- Turns 110° to lock or free a sliding payload under a drone.
- Datum: shaft axis, zero at the middle of the rail.
- Rail: 5.03 mm bore through side faces at ±23 mm. In the middle a groove 23.1 mm wide opens the bore's underside only; above, the rail is solid. The payload's top passes 0.8 mm below the axis. Across it runs a notch 4.9 mm wide and 1.8 mm deep; locked, the shaft's round side lies in this and keeps the payload from sliding out.
- Locked, a sprung button in the payload presses up on the shaft's middle with 130 to 350 N. It should settle there with a slight click. Each 0.1 mm of button travel is 17 N.
- Open, the payload must slide past underneath.
- Lever on the negative side: hub 4 mm thick, starting at −24.15, held by a 2 mm cross pin.
- A 4 mm E-clip, 0.7 mm thick, bears on the other side face.
- Rain and grit; 100 a year.

The button sets the material. It rubs on a narrow strip of the shaft with up to about 380 N at every turn, which would soon wear aluminium. So I use 42CrMo4, turned to 5 mm and nickel plated against rust. The rail backs the shaft from above, so it hardly bends.

A deep flat, 0.5 mm from the axis, frees the payload: turned down, it clears the payload's top by 0.3 mm. It is 26 mm long, so it spans the whole groove.

At 110° from it lies a second flat, only 0.2 mm deep and 10 mm long. The button drops onto this when locked. To leave it, the shaft must push the button down 0.2 mm, about 34 N more, and that is the click.

The shaft is 54 mm long. It has a 0.75 mm groove for the clip at +23 and a reamed 2 mm cross hole in the middle of the lever's hub.

The model, in CadQuery:

```python
"""Lock shaft."""

import cadquery as cq

SHAFT_END = 2
RAIL_W = 46
LOCK_D = 5
LOCK_FLAT = 0.5
LOCK_FLAT_L = 26
LOCK_SWING = 55
LOCK_T = 4
CROSS_PIN = 2
LOCK_GAP = 1.15
LOCK_DETENT, LOCK_DETENT_L = 0.2, 10
CLIP, CLIP_GROOVE = (4, 9, 0.7), 0.75


def spun(points):
    """A round piece from its half section, as (radius, z)."""
    return cq.Workplane("XZ").polyline(points).close().revolve(360, (0, 0, 0), (0, 1, 0))


def slab(x, y, z):
    """A block between two values on each axis."""
    return (
        cq.Workplane("XY")
        .box(x[1] - x[0], y[1] - y[0], z[1] - z[0])
        .translate((sum(x) / 2, sum(y) / 2, sum(z) / 2))
    )


LOCK_FACE = RAIL_W / 2 + LOCK_GAP
SHAFT_PIN = (0, 0, -LOCK_FACE - LOCK_T / 2)


def lock_shaft_section():
    r, end, face, tip = LOCK_D / 2, -LOCK_FACE - LOCK_T - 1, RAIL_W / 2, RAIL_W / 2 + SHAFT_END
    return [(0, end), (r - 0.4, end), (r, end + 0.4), (r, face), (CLIP[0] / 2, face), (CLIP[0] / 2, face + CLIP_GROOVE), (r, face + CLIP_GROOVE), (r, tip - 0.4), (r - 0.4, tip), (0, tip)]


def make_lock_shaft():
    """z runs along the shaft from the middle of the rail. Locked, the round side lies in the payload's notch, and the sprung button rests on the small flat.
    Turned 110 degrees, the deep flat lets the payload pass."""
    flat = slab((LOCK_FLAT, LOCK_D), (-LOCK_D, LOCK_D), (-LOCK_FLAT_L / 2, LOCK_FLAT_L / 2))
    detent = (
        cq.Workplane("XY")
        .box(LOCK_D, LOCK_D, LOCK_DETENT_L)
        .translate((LOCK_D - LOCK_DETENT, 0, 0))
        .rotate((0, 0, 0), (0, 0, 1), 2 * LOCK_SWING)
    )
    pin_hole = cq.Workplane("YZ", origin=SHAFT_PIN).circle(CROSS_PIN / 2).extrude(LOCK_D, both=True)
    return spun(lock_shaft_section()).cut(flat).cut(detent).cut(pin_hole)


result = make_lock_shaft()
```
